400,000 of these are needed a year, two for each pair of plastic reading glasses. Each joins a temple to the front: it turns on an upright 1.4 mm screw between two knuckles of 2.1 mm radius, in a slot 1.5 mm wide, and the squeeze of the knuckles gives the hinge its friction. The other end is buried in the moulded temple. From the screw's axis, the temple's plastic begins 2.4 mm to the rear and reaches from 1.2 mm inboard to 3.4 mm outboard; a 1 mm lip on its outer side runs on to 1.2 mm ahead of the axis. When the temple is pulled outward, this lip levers on the front and the piece is drawn forward out of the plastic with about 90 N. Bathroom damp must not rust it.

A flat piece in this number is a stamping. Nickel silver strip doesn't rust, and at 1.5 mm it fills the slot without play, so the knuckles squeeze it evenly. The hole is 1.5 mm, which gives the screw 0.1 mm of play and is no smaller than the thickness, so the piercing punch survives.

The eye has a 2 mm radius, just inside the knuckles. Its shank is 2.4 mm wide and set to the outboard side, which leaves 1 mm of plastic outside it and about as much inside. It reaches 11 mm back. At the first scallop the 90 N pull gives 31 MPa in tension and 92 in bending, modest for rolled strip.

Two scallops 0.45 mm deep, one in each side and staggered, key it in the plastic. Alone they would press on it with nearly 70 MPa, so the grip of the shrunk plastic must help; that needs a pull test. Tumbling removes the burrs.

The part in CadQuery (millimetres):

```python
"""Hinge eye."""

import math
import cadquery as cq

KNUCKLE_R = 2.1
SEAM = 1.2  # the shank's outboard edge and the temple's lip end so far ahead of the screw
PLAY = 0.3
NOTCH = KNUCKLE_R + PLAY  # of the temple, round the knuckles
EYE_R, EYE_T = 2, 1.5
TANG_W, TANG_L, TANG_R = 2.4, 11, 0.5
KEY_R, KEY_DEPTH, KEY_Y = 0.9, 0.45, (5, 8.5)  # scallops that key the tang in the temple
HINGE_SCREW_SHANK_D = 1.4
SCREW_PLAY = 0.1
EYE_HOLE = HINGE_SCREW_SHANK_D + SCREW_PLAY


def make_hinge_eye():
    left = NOTCH - TANG_W
    key_h = math.sqrt(KEY_R**2 - (KEY_R - KEY_DEPTH) ** 2)  # half the mouth of a scallop
    return (
        cq.Workplane("XY", origin=(0, 0, -EYE_T / 2))
        .moveTo(left, EYE_R)
        .threePointArc((-EYE_R, 0), (math.sqrt(EYE_R**2 - SEAM**2), -SEAM))
        .lineTo(NOTCH, -SEAM)
        .lineTo(NOTCH, KEY_Y[0] - key_h)
        .threePointArc((NOTCH - KEY_DEPTH, KEY_Y[0]), (NOTCH, KEY_Y[0] + key_h))
        .lineTo(NOTCH, TANG_L)
        .lineTo(left, TANG_L)
        .lineTo(left, KEY_Y[1] + key_h)
        .threePointArc((left + KEY_DEPTH, KEY_Y[1]), (left, KEY_Y[1] - key_h))
        .close()
        .extrude(EYE_T)
        .edges("|Z")
        .filter(lambda e: e.Center().y > 1 or e.Center().x > EYE_R)
        .fillet(TANG_R)
        .faces(">Z")
        .workplane(origin=(0, 0, 0))
        .hole(EYE_HOLE)
    )


result = make_hinge_eye()
```
